In the base of a small robot, this plate ties the motor, the first gears and the main bearing housing together on four M4 pillars, which stand under it at (±35, −48) and (±47, 18) from the robot's vertical axis. A 42 mm stepper hangs below at (0, −33), with a 22 mm pilot and four M3 threads on a 31 mm square; an intermediate shaft runs at (13.60, −25.05) in a 3 × 7 × 3 mm bearing that takes up to 115 N sideways, and its wheel, 23.5 mm across, starts 5.5 mm above the motor's face. The housing, 70 mm across, sits on top with M4 screws at 90°, 210° and 335° and 3 mm dowels at 30° and 150°, all on a 30.5 mm radius; a sensor board needs M2 threads at (−26, ±8), leads and a 25 mm magnet need an opening on the axis, and 1000 are wanted yearly.

The gears mesh properly only if the bearing seat, the motor's pilot and the dowels keep their places to a few hundredths. I mill the plate from 6061 and cut these features in one set-up from above.

It is 5 mm thick, which leaves 0.5 mm under the intermediate wheel. That wheel passes over a motor screw, so the motor's screws are countersunk flush from above.

The bearing seat is 3 mm deep, with a 5 mm wide relief below that frees the inner ring. The tightest place is between this seat and the nearest countersink, where 0.6 mm of metal remains at the surface. It is a weak spot that follows from the shaft's position.

One dowel has a round hole. The other has a slot 3.02 mm wide that points at the first, so the pair fixes the angle without fighting over its spacing.

The opening on the axis is 28 mm wide. The outline runs round the pillars and the housing.

The model, in CadQuery:

```python
"""Chassis."""

import math
import cadquery as cq

DOWEL_SLOT_W = 3.02
DOWEL_FLOAT = 0.6
FIT = 0.01


def polar(r, angle, centre=(0, 0)):
    return centre[0] + r * math.cos(math.radians(angle)), centre[1] + r * math.sin(math.radians(angle))


def corners(x, y):
    return [(x, y), (-x, y), (-x, -y), (x, -y)]


B683 = (3, 7, 3)
MODULE = 0.5
PINION_TEETH, MIDDLE_TEETH, OUTPUT_TEETH = 18, 45, 96
FIRST_CENTRES, SECOND_CENTRES = MODULE * (PINION_TEETH + MIDDLE_TEETH) / 2, MODULE * (PINION_TEETH + OUTPUT_TEETH) / 2
PLATE_T = 5
MOTOR_PILOT = 22
MOTOR_SCREWS = corners(15.5, 15.5)  # NEMA 17
SEAT_D, SEAT_LEAD_IN = B683[1] - FIT, B683[1] + 0.6
RING_D = 25
RING_SENSOR = 17
SENSOR_SCREWS = [(-8, 9), (8, 9)]


def middle_axis(motor_distance):
    """The intermediate shaft, along and across the line from the joint's axis to the motor's."""
    along = (SECOND_CENTRES**2 - FIRST_CENTRES**2 + motor_distance**2) / (2 * motor_distance)
    return along, math.sqrt(SECOND_CENTRES**2 - along**2)


PILLARS = [(35, -48), (47, 18), (-47, 18), (-35, -48)]
BASE_MOTOR = (0, -33)
BASE_MIDDLE = (middle_axis(-BASE_MOTOR[1])[1], -middle_axis(-BASE_MOTOR[1])[0])
HOUSING_D = 70
BOLT_R = 30.5
HOUSING_SCREWS, HOUSING_DOWELS = [polar(BOLT_R, a) for a in (90, 210, 335)], [polar(BOLT_R, a) for a in (30, 150)]


def band(*circles):
    """The outline of a band laid anticlockwise round circles (x, y, r); r < 0 is a hollow."""
    pairs = list(zip(circles, circles[1:] + circles[:1]))
    ways = [math.degrees(math.atan2(b[1] - a[1], b[0] - a[0]) - math.acos((a[2] - b[2]) / math.dist(a[:2], b[:2]))) for a, b in pairs]
    outline = cq.Workplane("XY").moveTo(*polar(circles[0][2], ways[-1], circles[0]))
    for (a, b), before, way in zip(pairs, ways[-1:] + ways, ways):
        sweep = (way - before) % 360 if a[2] > 0 else -((before - way) % 360)
        outline = outline.threePointArc(polar(a[2], before + sweep / 2, a), polar(a[2], way, a))
        outline = outline.lineTo(*polar(b[2], way, b))
    return outline.close()


BASE_SENSOR_SCREWS = [(-RING_SENSOR - y, x) for x, y in SENSOR_SCREWS]

plate = band(
    (*PILLARS[0], 7),
    (62, -22, -27),
    (*PILLARS[1], 6),
    (0, 0, HOUSING_D / 2 + 1),
    (*PILLARS[2], 6),
    (-62, -22, -27),
    (*PILLARS[3], 7),
).extrude(PLATE_T)

# motor, intermediate shaft and sensor
plate = (
    plate.faces(">Z").workplane(origin=(0, 0, 0))
    .pushPoints([BASE_MOTOR]).hole(MOTOR_PILOT + 0.1)
    .pushPoints([(BASE_MOTOR[0] + x, BASE_MOTOR[1] + y) for x, y in MOTOR_SCREWS]).cskHole(3.4, 2.24 * 3, 90)
    .pushPoints(BASE_SENSOR_SCREWS).hole(2)
    .pushPoints([BASE_MIDDLE]).cboreHole(5, SEAT_D, B683[2], depth=B683[2] + 0.8)
    .edges(cq.selectors.NearestToPointSelector((*BASE_MIDDLE, PLATE_T)))
    .chamfer((SEAT_LEAD_IN - SEAT_D) / 2)
)

result = (
    plate.faces(">Z").workplane(origin=(0, 0, 0))
    .pushPoints([(0, 0)]).hole(RING_D + 3)  # the leads go down through it
    .pushPoints(PILLARS + HOUSING_SCREWS).hole(4.5)
    .pushPoints(HOUSING_DOWELS[:1]).cskHole(3, 3.6, 90)
    # the second dowel fits across the line to the first, and has play along it
    .pushPoints(HOUSING_DOWELS[1:]).slot2D(2 * DOWEL_FLOAT + DOWEL_SLOT_W, DOWEL_SLOT_W).cutThruAll()
)
```
